At the front, our robot vacuum rides on one small swivelling roller, and I'd like you to design it. It turns on a plain steel pin, 2 mm across, whose axis is 9 mm above the floor; that height is the datum and sets how level the robot stands. The fork's cheeks are 12.9 mm apart, and its roof is 19 mm above the floor.

The roller carries up to 14 N, half the full robot's weight. At 0.28 m/s it turns at about 300 rpm, for up to two hours a day, on hard floors and thin rugs, among dust and hair. The fork swivels at every turn, so the roller also twists on the spot. It must not mark the floor. 60,000 a year.

Nylon runs dry on steel and wears slowly, so PA6 needs no bush here: 14 N on a 2 mm pin over 12 mm is only 0.6 MPa. I mould it in one piece.

The pin's height fixes the diameter at 18 mm. The tread is crowned, falling by 1 mm toward each edge, so on a hard floor the roller touches near its middle and scrubs little when the fork swivels.

The hub is 12 mm wide and stands 0.4 mm past the rim on each side. Only this small ring can rub on the cheeks, not the rim. The 2.1 mm bore leaves 0.1 mm on the pin.

A 2 mm web joins hub and rim. A solid roller would shrink unevenly and run out of round. The mould parts at the crown, where the draft falls away to both sides.

CAD program (build123d, mm):

```python
"""Caster roller, drawn with its axis upright. The origin is its centre, which sits on the pin's axis, 9 mm above the floor."""

from build123d import *

ROLLER_D = 18


def profile(points):
    """A closed outline; a third number makes the way to that point an arc of that radius."""
    with BuildSketch() as s:
        with BuildLine():
            for a, b in zip(points, [*points[1:], points[0]]):
                RadiusArc(a[:2], b[:2], b[2]) if len(b) > 2 else Line(a[:2], b[:2])
        make_face()
    return s.sketch


def spun(points, at=(0, 0), arc=360, start=0, mode=Mode.ADD):
    """Revolves an (r, z) profile about an upright axis."""
    section = profile(points).moved(Pos(*at) * Rot(0, 0, start) * Plane.XZ.location)
    revolve(section, Axis((*at, 0), (0, 0, 1)), arc, mode=mode)


GEAR_BORE = 2.1
ROLLER_W = 12
ROLLER_WEB = 2

r, h = ROLLER_D / 2, ROLLER_W / 2
half = [(2.8, h), (2.9, ROLLER_WEB / 2), (r - 2.8, ROLLER_WEB / 2), (r - 2.7, h - 0.4), (r - 1, h - 0.4)]
with BuildPart() as roller:
    spun([(GEAR_BORE / 2, h), *half, (r - 1, 0.4 - h, 16.2), *[(x, -z) for x, z in half[-2::-1]], (GEAR_BORE / 2, -h)])

result = roller.part
```
